When a pool cleaner is lifted out, its body must empty through the rear wall; while it runs, the same openings must stay shut. Design the valve.

Datum: the middle of the wall's outer face, at the height of three bosses. The bosses are 6.6 mm thick and stand at 0 and 90 mm to each side. Four windows, each 44 mm wide and 22 mm high, have their centres 27 mm below, at 26 and 78 mm to each side. A grid screwed onto the bosses has a flat band that comes within 1.3 mm of the wall, from 9 mm above the datum to about 6 mm below. At the windows it leaves about 12 mm free.

In use the pump holds up to 3 kPa of suction inside the body. The water is chlorinated or salt. We build 20,000 machines a year.

A sheet that hangs over the windows does this without a spring: suction pulls it shut, and the weight of water pushes it open. At 3 kPa each window holds it with 0.003 x 44 x 22 = 2.9 N.

I cut it from 1.5 mm EPDM, which stands chlorine and bends easily. The grid's band stands 1.3 mm off the wall, so it pinches the top edge by 0.2 mm, and the rest swings freely. Three 7 mm holes pass over the bosses.

The flap is 216 x 50 mm. It laps the outer windows by 8 mm at the sides and all of them by 4 mm below. Thin rubber bows into a 22 mm opening under suction, so that lower lap is what I would test first.

The outline is flat with 3 mm corners, so one die cuts it with its holes.

The part in build123d (millimetres):

```python
"""Drain flap."""

import math
from build123d import *

DRAIN_SCREWS = (-90, 0, 90)
DRAIN_FLAP_T = 1.5
DRAIN_FLAP, DRAIN_FLAP_HOLE = [(-108, -42, 3), (108, -42, 3), (108, 8, 3), (-108, 8, 3)], 7


def outline(corners, height=0, inset=0, plane=Plane.XY):
    """A face through corners (u, v) or (u, v, radius), drawn in by inset."""
    points = [Vector(c[0], c[1], height) for c in corners]
    turn = math.copysign(1, sum(a.X * b.Y - a.Y * b.X for a, b in zip(points, points[1:] + points[:1])))
    runs = []
    for k, corner in enumerate(corners):
        u, v = (points[k] - points[k - 1]).normalized(), (points[(k + 1) % len(points)] - points[k]).normalized()
        bend = math.atan2(u.cross(v).Z, u.dot(v))
        if abs(bend) < 1e-6:
            continue
        p = points[k] + Vector(-u.Y - v.Y, u.X + v.X) * (turn * inset / (1 + u.dot(v)))
        if len(corner) > 2:
            r = max(corner[2] - inset * math.copysign(1, bend * turn), 0.3)
            reach = r * math.tan(abs(bend) / 2)
            runs.append((p - u * reach, p + (v - u).normalized() * (r / math.cos(bend / 2) - r), p + v * reach))
        else:
            runs.append((p,))
    edges = []
    for run, after in zip(runs, runs[1:] + runs[:1]):
        edges += [Edge.make_three_point_arc(*run)] if len(run) == 3 else []
        edges += [Edge.make_line(run[-1], after[0])] if (run[-1] - after[0]).length > 1e-5 else []
    return plane * Face(Wire(edges))


with BuildPart() as flap:
    extrude(outline(DRAIN_FLAP), DRAIN_FLAP_T)
    with Locations(*[(x, 0) for x in DRAIN_SCREWS]):
        Hole(DRAIN_FLAP_HOLE / 2)

result = flap.part
```
